The deck of a motion platform is a flat box of two 6 mm steel plates, 50 mm high over all, and this part closes the box at the end of each of its three arms. In the end edge of both plates there is an open notch, 168.4 mm long and 4.2 mm deep, in the middle of a 170 mm straight between two rounded corners. The part has to find its place in these notches, set the distance between the plates while the deck is put together, finish flush with the edge and with both outer faces, and carry up to 20 kN from the legs below to the load above in an overrun; the yearly need is 90.

The notches do the locating, so the part is a flat strip with a long tab on each side: 168 mm by 4 mm, which leaves 0.4 mm of play along the edge and 0.2 mm behind. The tabs run the full 50 mm, so they end flush with the plates and can be welded from outside, then ground level.

The distance between the plates comes from shoulders. The strip runs on for 5 mm past each end of the tabs at a height of 38 mm, and both plates rest on these steps, so the deck needs no spacers in the welding jig. Squeezing is no problem: 20,000 / (178 x 4) = 28 MPa. I use S235, as it welds readily to the plates, and laser cut it, since one flat cut makes tabs and shoulders together.

CAD program (FreeCAD, mm):

```python
"""Deck tip web."""

import FreeCAD as App
import Part
from FreeCAD import Vector

PLATE = 6
DECK_WEB = 4
SHOULDER = 5
DECK_DEPTH = 50
DECK_TIP_TAB = 168

depth = DECK_DEPTH
before = SHOULDER
after = SHOULDER
top = PLATE

tab, thick = DECK_TIP_TAB, DECK_WEB
web = Part.makeBox(before + tab + after, depth - PLATE - top, thick, Vector(-tab / 2 - before, PLATE, 0))
tabs = Part.makeBox(tab, depth, thick, Vector(-tab / 2, 0, 0))

result = web.fuse(tabs).removeSplitter()
Part.show(result)
```
